Design the work table of a milling machine: 500 mm wide, 400 mm fore and aft, with 14 mm T-slots to DIN 650. It carries 150 kg, possibly near one edge, under chips and coolant.

Datum: the plane of the carriage tops, at the table's middle.

- Four carriages at 143 mm left and right, 84 mm front and rear. Each is 44 mm wide and has upward M5 threads, 6 mm deep, 36 mm apart fore and aft and 32 across.
- Nut housing in the middle: its top is 3.5 mm above datum and carries a 1.5 mm shim, so the table's seat is at 5 mm. It has upward M6 threads 34 mm apart fore and aft and 44 across. Two 4 mm pins stand 22 mm left and right.
- Way covers: M6 screws in both end faces, 67 mm either side of centre, 45 mm up.
- Oil distributor below, 13 mm deep: M5 at 113 and 31 mm left, 142 mm forward. Hose clip: M4, 30.5 mm right, 160 mm forward.
- Motor bracket: at the end of the rearward stroke the table's rear edge runs over it. It is 126 mm wide, centred, and rises 16 mm above datum.

We build 150 a year.

Grey iron, sand cast, suits a slotted plate with pads underneath. The top is milled while the table stands on its carriage seats, so it ends up parallel to the guides.

The threads in carriages and nut housing face upward, so their screws come from the top and must miss the slots. Four slots at 90 mm pitch run left to right. The carriage screws, 66 and 102 mm from the middle, fall between them, and the housing screws use the middle land.

The top is 76 mm above the carriages. In the middle the underside is relieved to 28 mm, which leaves room for distributor and hoses, clears the motor bracket by 12 mm, and still leaves 23 mm of iron below a slot. With 1,500 N at the front edge, 77.5 mm from the far side of the outer slot, the relieved middle alone sees 116,250 / (312 × 23² / 6) = 4.2 MPa.

A shoulder beside the right-hand carriages sets the table straight. Holes in the outer slots drain coolant and also hold the casting on the mill.

Each end face has only two M6 holes, 67 mm either side of centre, for the way cover's screws. A row of four at the same pitch would add holes at 201 mm that meet nothing: four more to drill and tap in each table, or 600 a year.

The part in CadQuery (millimetres):

```python
"""Table."""

import cadquery as cq

DRAFT = 1  # on moulded walls
BLEND = 3
STOCK = 4  # on cast faces that are milled
PITCH = {4: 0.7, 5: 0.8, 6: 1}
TAP_DRILL = {4: 3.3, 5: 4.2, 6: 5}
CLEARANCE = {5: 5.5, 6: 6.6}
COUNTERBORE = {5: 10}
DRILL_POINT = 118
HOUSING_PIN = (4, 12)
CLAMPING_HOLE = 6.6  # holds a casting down while it is milled
GUIDE_H = 30
CARRIAGE_W = 44
CARRIAGE_HOLES = (36, 32)
HOUSING_L = 60
HOUSING_W = 62
HOUSING_UP = 33.5
HOUSING_HOLES, HOUSING_COUNTERBORE = (34, 44), 12
PIN_PLAY_IN_CASTING = 1
SHIM_T = 1.5  # ground to fit, so that the nut runs in line with the supports
TABLE_W, TABLE_L, TABLE_TOP, TABLE_RELIEF, TABLE_SKIRT, RELIEF_X = 500, 400, 76, 28, 16, 156
T_SLOT_PITCH, T_SLOT_W, T_SLOT_HEAD, T_SLOT_HEAD_H, T_SLOT_DEPTH = 90, 14, 25, 11, 25  # DIN 650, 14 mm
TABLE_CORNER, TABLE_CHAMFER, TABLE_SIDE_STOCK = 3, 1, 5
COVER_HOLE_PITCH, COVER_HOLE_Z = 134, 45
TABLE_DRAIN_X, TABLE_POCKET_X, TABLE_POCKET_TOP = 210, (186, 234), 36
OUTLET_PITCH = 16
MANIFOLD_END = 18
MANIFOLD_EAR_AT = -7
OUTLET_COUNT = 5  # one for each carriage and nut
TABLE_MANIFOLD = (-72, -135)
CLIP_ARM = 8.5
TABLE_CLIP = (22, -160)

RAIL_Y = 143  # half the distance between the rails
CARRIAGE_X = 84  # half the distance between the carriages
SIDES = (-1, 1)
HOUSING_TOP = HOUSING_UP + SHIM_T - GUIDE_H
CARRIAGE_SEAT, HOUSING_SEAT = 45, 47  # of the screw heads
DECK_PAD_L, DECK_PAD_STOCK, DECK_SHOULDER_W, DECK_SHOULDER_H = 64, 7, 8, 4
T_SLOTS = [T_SLOT_PITCH * (k - 1.5) for k in range(4)]


def corners(size_x, size_y):
    return [(a * size_x / 2, c * size_y / 2) for a, c in ((-1, -1), (1, -1), (1, 1), (-1, 1))]


def block(x0, x1, y0, y1, z0, z1):
    middle = ((x0 + x1) / 2, (y0 + y1) / 2, (z0 + z1) / 2)
    return cq.Workplane("XY").box(abs(x1 - x0), abs(y1 - y0), abs(z1 - z0)).translate(middle)


def pad(x0, x1, y0, y1, z0, z1, r=4, draft=DRAFT):
    """A rounded rectangle at z0 that is drawn up or down to z1, narrowing by the draft."""
    plane = cq.Plane(((x0 + x1) / 2, (y0 + y1) / 2, z0), (1, 0, 0), (0, 0, 1 if z1 > z0 else -1))
    outline = cq.Sketch().rect(abs(x1 - x0), abs(y1 - y0)).vertices().fillet(r)
    return cq.Workplane(plane).placeSketch(outline).extrude(abs(z1 - z0), taper=draft)


def tapped(face, spots, d, depth, run_out=3):
    """Threads that run from a face along its normal. run_out: pitches of drilled hole beyond a thread."""
    thread = face.pushPoints(spots).circle(d / 2).extrude(depth)
    drilled = face.pushPoints(spots).circle(TAP_DRILL[d] / 2).extrude(depth + run_out * PITCH[d])
    return thread.union(drilled)


def level(z):
    return cq.Workplane("XY", origin=(0, 0, z))


# the casting
x, y = TABLE_W / 2 + TABLE_SIDE_STOCK, TABLE_L / 2 + TABLE_SIDE_STOCK
table = pad(-x, x, -y, y, TABLE_TOP + STOCK, TABLE_SKIRT, r=6)
relief = (
    cq.Workplane("XZ")
    .polyline([(-RELIEF_X - 6, TABLE_SKIRT), (RELIEF_X + 6, TABLE_SKIRT), (RELIEF_X, TABLE_RELIEF), (-RELIEF_X, TABLE_RELIEF)])
    .close()
    .extrude(y, both=True)
)
table = table.cut(relief)
for s in SIDES:
    for y0, y1 in ((-184, -68), (-52, 52), (68, 184)):
        table = table.cut(pad(s * TABLE_POCKET_X[0], s * TABLE_POCKET_X[1], y0, y1, TABLE_SKIRT, TABLE_POCKET_TOP, r=10, draft=5))

# the cast pads for carriages and nut housing; those at +x have a shoulder
inner = RAIL_Y - CARRIAGE_W / 2 - 2
plain_end = RAIL_Y + CARRIAGE_W / 2 + 2
shoulder = RAIL_Y + CARRIAGE_W / 2
shoulder_end = shoulder + DECK_SHOULDER_W
for s in SIDES:
    y0, y1 = s * CARRIAGE_X - DECK_PAD_L / 2, s * CARRIAGE_X + DECK_PAD_L / 2
    table = table.union(pad(inner, shoulder_end, y0, y1, TABLE_RELIEF, -DECK_PAD_STOCK, r=3))
    table = table.union(pad(-plain_end, -inner, y0, y1, TABLE_RELIEF, -DECK_PAD_STOCK, r=3))
table = table.union(
    pad(-HOUSING_W / 2 - 2, HOUSING_W / 2 + 2, -HOUSING_L / 2, HOUSING_L / 2, TABLE_RELIEF, HOUSING_TOP - STOCK, r=3)
)

# the inside corners: in the relief, where pads meet the skirt, and in the pockets
Box = cq.selectors.BoxSelector
inside = (
    Box((-165, -200, 20), (165, 200, TABLE_RELIEF + 0.1))
    + Box((RELIEF_X + 6.5, -200, TABLE_SKIRT - 0.1), (180, 200, TABLE_SKIRT + 0.1))
    + Box((-180, -200, TABLE_SKIRT - 0.1), (-RELIEF_X - 6.5, 200, TABLE_SKIRT + 0.1))
    + Box((-250, -200, TABLE_POCKET_TOP - 0.1), (250, 200, TABLE_POCKET_TOP + 0.1))
)
table = table.edges(inside).fillet(BLEND)

# milled outside
table = table.intersect(pad(-TABLE_W / 2, TABLE_W / 2, -TABLE_L / 2, TABLE_L / 2, -20, TABLE_TOP, r=TABLE_CORNER, draft=0))
table = table.faces(">Z").edges().chamfer(TABLE_CHAMFER)

# seats of carriages and nut housing
for s in SIDES:
    y0, y1 = s * CARRIAGE_X - DECK_PAD_L / 2 - 1, s * CARRIAGE_X + DECK_PAD_L / 2 + 1
    table = table.cut(block(inner - 1, shoulder_end + 1, y0, y1, -12, -DECK_SHOULDER_H))
    table = table.cut(block(inner - 1, shoulder, y0, y1, -12, 0))
    table = table.cut(block(-plain_end - 1, -inner + 1, y0, y1, -12, 0))
table = table.cut(
    block(-HOUSING_W / 2 - 3, HOUSING_W / 2 + 3, -HOUSING_L / 2 - 1, HOUSING_L / 2 + 1, HOUSING_TOP - STOCK - 5, HOUSING_TOP)
)

floor = TABLE_TOP - T_SLOT_DEPTH
for y in T_SLOTS:
    table = table.cut(block(-TABLE_W, TABLE_W, y - T_SLOT_W / 2, y + T_SLOT_W / 2, floor, TABLE_TOP + 1))
    table = table.cut(block(-TABLE_W, TABLE_W, y - T_SLOT_HEAD / 2, y + T_SLOT_HEAD / 2, floor, floor + T_SLOT_HEAD_H))

# slot drains; they also hold it on the mill
drain_spots = corners(2 * TABLE_DRAIN_X, 2 * T_SLOTS[-1])
table = table.copyWorkplane(level(TABLE_TOP)).pushPoints(drain_spots).hole(13.5, T_SLOT_DEPTH + 5)
table = table.copyWorkplane(level(floor - 5)).pushPoints(drain_spots).cskHole(CLAMPING_HOLE, 13.5, DRILL_POINT)

# carriage and housing screws
carriage_screw_spots = [
    (x + dx, y + dy)
    for x, y in corners(2 * RAIL_Y, 2 * CARRIAGE_X)
    for dx, dy in corners(CARRIAGE_HOLES[1], CARRIAGE_HOLES[0])
]
table = (
    table.copyWorkplane(level(TABLE_TOP))
    .pushPoints(carriage_screw_spots)
    .cboreHole(CLEARANCE[5], COUNTERBORE[5], TABLE_TOP - CARRIAGE_SEAT)
)
table = (
    table.copyWorkplane(level(TABLE_TOP))
    .pushPoints(corners(HOUSING_HOLES[1], HOUSING_HOLES[0]))
    .cboreHole(CLEARANCE[6], HOUSING_COUNTERBORE, TABLE_TOP - HOUSING_SEAT)
)

# housing pins
pins = (
    level(HOUSING_TOP)
    .pushPoints([(s * HOUSING_HOLES[1] / 2, 0) for s in SIDES])
    .circle((HOUSING_PIN[0] + PIN_PLAY_IN_CASTING) / 2)
    .extrude(HOUSING_PIN[1] / 2)
)
table = table.cut(pins)

# manifold screws
ear = OUTLET_PITCH * (OUTLET_COUNT - 1) / 2 + MANIFOLD_END / 2
manifold_spots = [(TABLE_MANIFOLD[0] + s * ear, TABLE_MANIFOLD[1] + MANIFOLD_EAR_AT) for s in SIDES]
table = table.cut(tapped(level(TABLE_RELIEF), manifold_spots, 5, 10))

# way cover screws
cover_spots = [(s * COVER_HOLE_PITCH / 2, COVER_HOLE_Z) for s in SIDES]
cover_holes = tapped(cq.Workplane("XZ", origin=(0, TABLE_L / 2, 0)), cover_spots, 6, 12)
table = table.cut(cover_holes).cut(cover_holes.mirror("XZ"))

# tube clip screw
table = table.cut(tapped(level(TABLE_RELIEF), [(TABLE_CLIP[0] + CLIP_ARM, TABLE_CLIP[1])], 4, 8))

result = table
```
